- The pointed end of a drone's tail boom. It carries a position light and closes the boom's end.
- Datum: the boom's end face, with x outward along its axis.
- The boom is Ø32 mm there. A hollow spigot, Ø26 and 6 mm long, stands on the face, with a boss for one 2.2 mm tapping screw, radially from above, at x 3.2.
- Light board: Ø16 × 1 mm, with two wires from the boom. It must be put in from the boom's side.
- Translucent tip: stem Ø7 × 5 mm, shoulder Ø10.5 mm, glued in.
- A propeller turns above it, and comes no nearer to the axis than 23 mm at any lean.
- It must come off for service with one key.
- Rain, sun, knocks in handling; low mass at the tail.
- 250 a year.

A thin cone does the job: Ø32 mm for the first 4 mm, to match the boom, then tapering to the tip's Ø10.5 mm at x 43.5. It stays at least 7 mm clear of the propeller.

Along the cone the wall is mostly 1.3 to 2 mm. Round the spigot it grows to 2.85 mm, because the Ø26.3 socket is smaller than the room inside the cone. That leaves enough depth to sink the screw's head 1.7 mm, with over 1 mm of plastic under it.

The light board goes in from the open end, until it meets a ledge at x 26.5, and is glued there. Past the ledge the room narrows to a 7.2 mm bore for the tip's stem.

A mould could form this shape, but 250 a year wouldn't pay for it. Powder printing in PA12 makes it in one piece. It is built point up, so that the cone comes out round, then painted.

CAD program (FreeCAD, mm):

```python
"""Tail cap."""

import FreeCAD as App
import Part
from FreeCAD import Vector

CLEAR = {2: 2.2, 2.2: 2.4, 2.5: 2.7, 3: 3.2}  # ISO 273, fine
GLUE = 0.1
THIN_BOARD_T = 1
TUBE_D = 32
CAP_L = 43.5
CAP_BAND = 4
CAP_NOSE_D = 10.5
CAP_WALL = 1.3
TIP_STEM_D = 7
TIP_STEM_L = 5
LIGHT_X = 25.5
LIGHT_D = 16
YOKE_SPIGOT_D = 26
YOKE_SPIGOT_L = 6
CAP_SCREW_X = 3.2


def outline(points):
    """A polygon on the XY plane."""
    corners = [Vector(x, y, 0) for x, y in points]
    return Part.Face(Part.makePolygon(corners + corners[:1]))


def cap_cone(socket_d, socket_l):
    """An end cap along x from its base, with the seats of the light board and the tip."""
    radius = lambda x: TUBE_D / 2 + (CAP_NOSE_D - TUBE_D) / 2 * (x - CAP_BAND) / (CAP_L - CAP_BAND)
    room, neck = lambda x: radius(x) - CAP_WALL, CAP_L - TIP_STEM_L - 1
    return outline([
        (0, socket_d / 2),
        (0, TUBE_D / 2),
        (CAP_BAND, TUBE_D / 2),
        (CAP_L, radius(CAP_L)),
        (CAP_L, TIP_STEM_D / 2 + GLUE),
        (neck, TIP_STEM_D / 2 + GLUE),
        (neck - 1, room(neck - 1)),
        (LIGHT_X + 7, room(LIGHT_X + 7)),
        (LIGHT_X + THIN_BOARD_T, LIGHT_D / 2 - 0.9),
        (LIGHT_X + THIN_BOARD_T, LIGHT_D / 2 + 0.15),
        (LIGHT_X, LIGHT_D / 2 + 0.15),
        (LIGHT_X - 1, room(LIGHT_X - 1)),
        (socket_l + 1, socket_d / 2),
    ])


CAP_SCREW_Z = TUBE_D / 2 - 1.7

cap = cap_cone(YOKE_SPIGOT_D + 0.3, YOKE_SPIGOT_L + 0.3).revolve(Vector(0, 0, 0), Vector(1, 0, 0), 360)
cap = cap.cut(Part.makeCylinder(CLEAR[2.2] / 2, TUBE_D, Vector(CAP_SCREW_X, 0, 0)))
cap = cap.cut(Part.makeCylinder(4.6 / 2, TUBE_D - CAP_SCREW_Z, Vector(CAP_SCREW_X, 0, CAP_SCREW_Z)))

result = cap
Part.show(result)
```
